When power fails, a sprung pin drops in beside a small motor's shaft and must catch this wheel, so that the robot's wrist stays up.

- The wheel sits on a tolerance ring of Ø17.5 outside, which slips at 0.4 Nm.
- Axially it has 3 mm, from the shaft's step (0) to the hub of an encoder ring.
- The pin is Ø3, hardened, and moves radially at 1.5 mm above the step. Its tip waits at radius 14.5 mm and drops to 11.5 mm.
- The shaft may turn 60° at most before it is caught, in either direction.
- At full speed, 3,000 rpm, the blow on the wheel is estimated at 0.7 kN.
- Dry, inside a closed housing.
- Needed: 1,500 a year.

Catching within 60° takes six teeth. They reach radius 14.1 mm at their corners, so the waiting pin clears them, and the rim lies at 11 mm, half a millimetre below the dropped pin. The pin then overlaps a tooth by 2.5 mm.

Each tooth is 4 mm wide, which leaves about 7.5 mm between teeth at the rim for a 3 mm pin to fall into while the wheel turns. At worst the blow lands on a tooth's tip: 700 N x 3 mm / 8 mm³ = about 260 MPa at its root.

Hardened C45 carries that and resists denting by the hard pin. The shape is flat and 3 mm thick, so it is laser cut from sheet, hardened and ground. The teeth have straight, parallel flanks, so both directions catch alike.

CAD program (OpenSCAD, mm):

```openscad
// Wrist brake star.

$fn = 96;

star_d = 28;
star_t = 3;
star_bore = 17.5;
STAR_TEETH = 6;

root = star_d / 2 - 3;
tip = star_d / 2;

linear_extrude(star_t)
    difference() {
        union() {
            circle(root);
            for (i = [0 : STAR_TEETH - 1])
                rotate((i + 0.5) * 360 / STAR_TEETH)
                    translate([0, -star_d / 14])
                        square([tip, star_d / 7]);
        }
        circle(star_bore / 2);
    }
```
